We need the lower edge member of the side girder on a 33 t yard carrier. Heights are from the ground, lengths from the girder's middle.

- The girder's web plate ends at ±2440 mm. Its outer face lies 200 mm inboard of the plane that the shimmed side skins rest on. The member fills that width.
- The skirt ends at 335 mm, and a charging block begins at 457 mm.
- M8 skin screws come in at 422 mm height, at ±700, ±870, ±1210, ±2300 and ±2418 mm.
- Contact-edge plugs, 15 mm thick, enter at 376 mm height, at ±640, ±980 and ±2222 mm. They reach 41 mm in. Their cables need to lie in slack loops up to 155 mm inboard, protected, and be drawn out by hand.

When the carrier is laden, the girder's bending pulls the member with 130 kN. It lives outdoors in spray. 24 a year.

The member has to carry tension and house cables, so a hollow section does both. I take S355 tube, 200 x 100 x 8 mm, sawn to 4880 mm and welded to the web. It fills the width and stands between 345 and 445 mm above the ground.

The pull is small for it. Even across a plug hole, about 4180 mm² remains, so 130 kN gives 31 MPa. The 8 mm wall is there for the threads: ten M8 holes are tapped straight into the outer wall, with no nuts behind. They are tapped after welding, so that they follow the finished frame.

Six 32 mm holes let the 15 mm plugs and their cables through with room to draw them out. They stay on the flat of the wall, clear of its rounded corner. Inside, 184 mm of width holds the loops. A 7 mm hole in the underside near one end lets water out.

CAD program (OpenSCAD, mm):

```openscad
// Bottom chord.

$fn = 96;

MID_SEAM_Y = 810;
KINK_Y = 2392;
PORT_Y = 1040;
EDGE_PLUG_IN = 170;
EDGE_PLUG_Z = 376;
CHORD_HOLE = 32;
MID_PLUG_Y = MID_SEAM_Y - EDGE_PLUG_IN;
LONG_PLUG_YS = [MID_SEAM_Y + EDGE_PLUG_IN, KINK_Y - EDGE_PLUG_IN];
BOTTOM_CHORD = [200, 100, 8];
END_WALL_Y = 2440;
FRAME_LOW_Z = 345;
VENT_HOLE = 7;
LOW_SCREW_Z = 422;
MID_SCREW_YS = [-700, 700];
LOW_SCREW_YS = [PORT_Y - 170, PORT_Y + 170, 2300];
END_LOW_SCREW = [2418, LOW_SCREW_Z];
eps = 0.5;

function moved(points, by) = [for (p = points) p + by];

function both_ways(points) = [for (p = points, s = [-1, 1]) [s * p[0], p[1]]];

module rounded_rectangle(w, h, r) {
    offset(r = r)
        square([w - 2 * r, h - 2 * r], center = true);
}

// Holes through the +x wall; the points are [y, z].
module flank_holes(section, points, d) {
    wall = section[2];
    for (p = points)
        translate([section[0] / 2 - wall - eps, p[0], p[1]])
            rotate([0, 90, 0])
                cylinder(d = d, h = wall + 2 * eps);
}

// Hollow section along y with its top at z = 0: M8 holes in the +x wall, a drain below.
module tube(section, length, side_taps = []) {
    w = section[0];
    h = section[1];
    wall = section[2];
    difference() {
        rotate([90, 0, 0])
            linear_extrude(length, center = true)
                translate([0, -h / 2])
                    difference() {
                        rounded_rectangle(w, h, 1.5 * wall);
                        rounded_rectangle(w - 2 * wall, h - 2 * wall, 0.5 * wall);
                    }
        translate([0, 150 - length / 2, -h - eps])
            cylinder(d = VENT_HOLE, h = wall + 2 * eps);
        flank_holes(section, side_taps, 8);
    }
}

screws = concat(
    [for (y = MID_SCREW_YS) [y, LOW_SCREW_Z]],
    both_ways(concat([for (y = LOW_SCREW_YS) [y, LOW_SCREW_Z]], [END_LOW_SCREW]))
);
plugs = both_ways([for (y = concat([MID_PLUG_Y], LONG_PLUG_YS)) [y, EDGE_PLUG_Z]]);
down = [0, -FRAME_LOW_Z - BOTTOM_CHORD[1]];

difference() {
    tube(BOTTOM_CHORD, 2 * END_WALL_Y, moved(screws, down));
    flank_holes(BOTTOM_CHORD, moved(plugs, down), CHORD_HOLE);
}
```
